An air gripper needs a lid for its 58 mm cylinder that is also its mounting face to the robot. Heights run from the joint with the housing; angles about the axis.
- Piston, closed: 57.6 mm land up to 5.4 mm, 54 mm crown up to 19.4 mm, where it stops with up to 1,990 N.
- Pressure 6.5 bar, sealed by a 1 mm gasket, 0.8 mm when squeezed.
- Housing: eight M4 countersunk screws, radius 34, at 270° ±38, 77, 104 and 160°; two 5 mm dowels, radius 35, at 0° and 180°.
- Adapter plate, no higher than 25 mm: 80 mm face, M6 bolts at radius 35, 30°, 150° and 270°; dowels as below.
- Air passes at x ±11, y −32, with 4 × 1.5 O-rings on top. The +11 line must also feed the space above the piston.
- Two 4 mm switches, radius 37.3, at 45° and 135°, reach 19 mm up.
- 500 a year, in coolant.

The cap is turned from 7075-T6 bar, then drilled and milled, and hard anodised. It is 22.4 mm thick: 19.4 mm of room for the piston and a roof, 3 mm thick at its edge. At 6.5 bar the roof's edge sees 0.75 × 0.65 × (29.3 / 3)² = 47 MPa. The piston's crown stops close to the wall, where the roof is stiffest.

The room is 58.6 mm across, so it clears the piston even when the cap sits off-centre on its slip-fit dowels. The land would cover a port at the joint, so a notch 8 mm deep leads the opening air past it to the crown.

The gasket lies in a 0.8 mm recess and the cap bears on metal beside it. A shallow relief, 50 mm across, leaves only the rim of the mounting face to bear. M3 threads under the O-ring seats let the face ports be blanked. The switch slots run right through. Three flats and scallops shape the outside.

The model, in build123d:

```python
"""Rear cap."""

from math import cos, radians, sin
from build123d import *

FRONT = 270
JAW_ANGLES = (90, 210, 330)
WEB_ANGLES = (FRONT, 30, 150)
PISTON_STROKE = 12
GASKET_GAP = 0.8
LEAD_IN = 0.3
PITCH = {2: 0.4, 3: 0.5, 4: 0.7, 5: 0.8, 6: 1}  # ISO 261 coarse threads
CLEAR = {3: 3.4, 4: 4.5, 5: 5.5, 6: 6.6}  # ISO 273 medium holes
RUN_OUT = 2  # pitches of core hole under a blind thread
REAM_STOCK, REAM_ROOM = 0.2, 0.8  # the drilled hole under a reamed one is so much smaller and deeper
DOWEL_PLAY = 0.03
SUNK_HEAD_D = 8
BODY_D, HOUSING_H = 80, 56.6
COLLAR_D = 91
BOLT_R = 35  # three M6 bolts and two dowels on a 70 circle
PORT_X = 11
AIR_D, AIR_Y = 2.5, -32
PORT_SEAT_D, PORT_SEAT_DEPTH = 7, 1.2
BLANK_THREAD = 5  # M3 under each seat: set screws M3x4 blank these ports when the housing's side ports are piped
NOTCH_L, NOTCH_W, NOTCH_DEPTH = 8, 4, 8  # leads the opening air past the land of the closed piston
BORE_D = 58
BOSS_H = 47
CAP_T = 22.4
BAY_W = 34  # the gasket's recess runs out over the ports
CAP_BORE_D = BORE_D + 0.6  # clears the piston, however the cap sits on its dowels
CAP_RECESS_D = 68
CAP_FLAT_R, SCALLOP_D, SCALLOP_R = 37.7, 16, 41
CAP_SCREW_R = 34
CAP_SCREW_ANGLES = [FRONT + side * a for a in (38, 77, 104, 160) for side in (-1, 1)]
CAP_SCREW_SINK = 0.5
RELIEF_D, RELIEF_DEPTH = 50, 0.5  # only the rim of the mounting face bears
DOWEL_D = 5
DOWEL_DEPTH = 6.2
DOWEL_ANGLES = (0, 180)
SLOT_D, SLOT_W, SLOT_R, SLOT_ANGLES = 4.1, 3.3, 37.3, (45, 135)  # C-slots for 4 mm switches, right through the cap
BOSS_ROOM_DEPTH = 9.5
PISTON_H = BOSS_H - BOSS_ROOM_DEPTH + PISTON_STROKE
PISTON_T = 26.5
CAP_DEPTH = PISTON_H + PISTON_T - HOUSING_H
UP = (Align.CENTER, Align.CENTER, Align.MIN)
DOWN = (Align.CENTER, Align.CENTER, Align.MAX)
OUT = (Align.MIN, Align.CENTER)


def polar(r, angle, across=0):
    a = radians(angle)
    return (r * cos(a) - across * sin(a), r * sin(a) + across * cos(a))


BOLTS = [polar(BOLT_R, a) for a in WEB_ANGLES]
DOWELS = [polar(BOLT_R, a) for a in DOWEL_ANGLES]
CAP_SCREWS = [polar(CAP_SCREW_R, a) for a in sorted(CAP_SCREW_ANGLES)]
AIR_WAYS = [(PORT_X, AIR_Y), (-PORT_X, AIR_Y)]


def around(angles, r=0):
    """Places at radius r, each with its x pointing outward."""
    return [Rot(0, 0, a) * Pos(r, 0) for a in angles]


def hole(d, depth, mouth=0):
    Cylinder(d / 2, depth, align=DOWN, mode=Mode.SUBTRACT)
    if mouth:
        Cone(d / 2, d / 2 + mouth, mouth, align=DOWN, mode=Mode.SUBTRACT)


def core_depth(size, thread):
    return thread + RUN_OUT * PITCH[size]


def tapped(size, thread, mouth=0):
    hole(size - PITCH[size], core_depth(size, thread))
    hole(size, thread, mouth)


def reamed(d, depth, over=0):
    hole(d - REAM_STOCK, depth + REAM_ROOM)
    hole(d + over, depth, LEAD_IN)


def slots_outline():
    with BuildSketch() as outline:
        with Locations(around(SLOT_ANGLES, SLOT_R)):
            Circle(SLOT_D / 2)
            Rectangle(COLLAR_D / 2 - SLOT_R, SLOT_W, align=OUT)
    return outline.sketch


def cap_outline():
    with BuildSketch() as outline:
        Circle(BODY_D / 2)
        with Locations(around(JAW_ANGLES, CAP_FLAT_R)):
            Rectangle(BODY_D, BODY_D, align=OUT, mode=Mode.SUBTRACT)
        with Locations(around(JAW_ANGLES, SCALLOP_R)):
            Circle(SCALLOP_D / 2, mode=Mode.SUBTRACT)
    return outline.sketch


def recess_outline(d=CAP_RECESS_D, bay=BAY_W):
    """The cap gasket's room: a ring round the bore, and a bay round the air ways."""
    with BuildSketch() as outline:
        Circle(d / 2)
        Rectangle(bay, BODY_D, align=(Align.CENTER, Align.MAX))
    return outline.sketch


def notch_outline():
    with BuildSketch() as outline:
        with Locations((PORT_X, AIR_Y + NOTCH_L / 2)):
            SlotCenterToCenter(NOTCH_L, NOTCH_W, rotation=90)
    return outline.sketch


with BuildPart() as cap:
    extrude(cap_outline(), CAP_T)
    extrude(recess_outline(), GASKET_GAP, mode=Mode.SUBTRACT)
    # Room for the piston, and the notch from the +11 air way
    Cylinder(CAP_BORE_D / 2, CAP_DEPTH, align=UP, mode=Mode.SUBTRACT)
    extrude(notch_outline(), NOTCH_DEPTH, mode=Mode.SUBTRACT)
    # Mounting face
    with Locations((0, 0, CAP_T)):
        hole(RELIEF_D, RELIEF_DEPTH)
        with Locations(BOLTS):
            hole(CLEAR[6], CAP_T, LEAD_IN)
        with Locations(DOWELS):
            reamed(DOWEL_D, DOWEL_DEPTH)
        with Locations(CAP_SCREWS):
            hole(CLEAR[4], CAP_T, (SUNK_HEAD_D - CLEAR[4]) / 2 + CAP_SCREW_SINK)
        with Locations(AIR_WAYS):
            hole(AIR_D, CAP_T)
            tapped(3, PORT_SEAT_DEPTH + BLANK_THREAD)
            hole(PORT_SEAT_D, PORT_SEAT_DEPTH)
    with Locations([Pos(x, y) * Rot(180, 0, 0) for x, y in DOWELS]):
        reamed(DOWEL_D, DOWEL_DEPTH, DOWEL_PLAY)
    extrude(slots_outline(), CAP_T, mode=Mode.SUBTRACT)

result = cap.part
```
